To fit existing manifolds, each of a vacuum valve's three ports ends in a short pipe piece with an ISO 2861 KF50 flange: 75 mm outside, a recess of 52.2 x 2.5 mm, a 3 mm rim and a 15° back for the clamp. Measured from the valve's centre, the flange face lies at 85 mm, and the port cap behind it, cast in 304 stainless steel, ends at 66 mm with a 59.1 mm socket, 1 mm deep, round a 47.8 mm bore. The joint between them must leak less than 1e-7 mbar·l/s and trap no gas at 1e-5 mbar and -20 to 80 °C, one flange may have to carry the whole 10 kg valve in any position, with its centre of mass up to 120 mm from the joint, and 9,000 pieces are needed a year.

A round part with a standard flange is turned, here from thick 304 tube, which saves boring out a bar and welds to a cap of the same grade.

The foot is shaped for one TIG seam from outside. A 59 mm pilot centres it in the cap's socket, and its flat end is only 1.5 mm wide, so the seam can melt right through. Inside that, a bevel opens 1.2 mm towards the bore; a full flat face would leave a crevice that holds gas. The outside curves from the pilot down to the 57 mm tube, and this lip melts into the bead.

Strength does not set the 3.5 mm wall. With the whole valve on one flange, the 1.5 mm ring of weld sees 98 N x 120 mm / 3,800 mm³ = 3.1 MPa. About 10 mm of plain tube stays free behind the flange for the clamp.

CAD program (build123d, mm):

```python
"""KF stub."""

from math import radians, tan
from build123d import *

CAP_END = 66
PORT, KF_D, KF_RIM, KF_TAPER, KF_RECESS, KF_DEPTH, TUBE_D, TUBE_BORE = 85, 75, 3, 15, 52.2, 2.5, 57, 50  # ISO 2861 KF50
STUB_PILOT_D = 59
STUB_FOOT = 65


def contour(points):
    """A face through points; a third number is the radius of the arc that ends there, clockwise if positive."""
    with BuildSketch(mode=Mode.PRIVATE) as face:
        with BuildLine():
            for a, b in zip(points, points[1:] + points[:1]):
                RadiusArc(a[:2], b[:2], b[2]) if len(b) > 2 else Line(a[:2], b)
        make_face()
    return face.face() if face.face().normal_at().Z > 0 else -face.face()


def spun(profile):
    """Revolves a contour of (radius, height) points."""
    return Solid.revolve(Plane.XZ * contour(profile), 360, Axis.Z)


def turned(profile, mode=Mode.ADD, at=Location()):
    add(at * spun(profile), mode=mode)


KF_ROOT = PORT - KF_RIM - (KF_D - TUBE_D) / 2 * tan(radians(KF_TAPER))
WELD_LIP = [(STUB_PILOT_D / 2, STUB_FOOT), (STUB_PILOT_D / 2, CAP_END), (TUBE_D / 2, CAP_END + 3.5, -8)]  # centres in the cap, and melts into the bead
WELD_ROOT = [(TUBE_BORE / 2, STUB_FOOT + 1.2), (TUBE_D / 2 - 0.5, STUB_FOOT)]  # keeps the root open to the bore
STUB_OUTSIDE = [*WELD_LIP, (TUBE_D / 2, KF_ROOT), (KF_D / 2, PORT - KF_RIM)]
STUB_RIM = [(KF_D / 2 - 0.3, PORT), (KF_D / 2, PORT - 0.3)]
STUB_BORE = [(KF_RECESS / 2 + 0.3, PORT), (KF_RECESS / 2, PORT - 0.3), (KF_RECESS / 2, PORT - KF_DEPTH), (TUBE_BORE / 2, PORT - KF_DEPTH)]

with BuildPart() as p:
    turned(STUB_OUTSIDE + STUB_RIM[::-1] + STUB_BORE + WELD_ROOT)

result = p.part
```
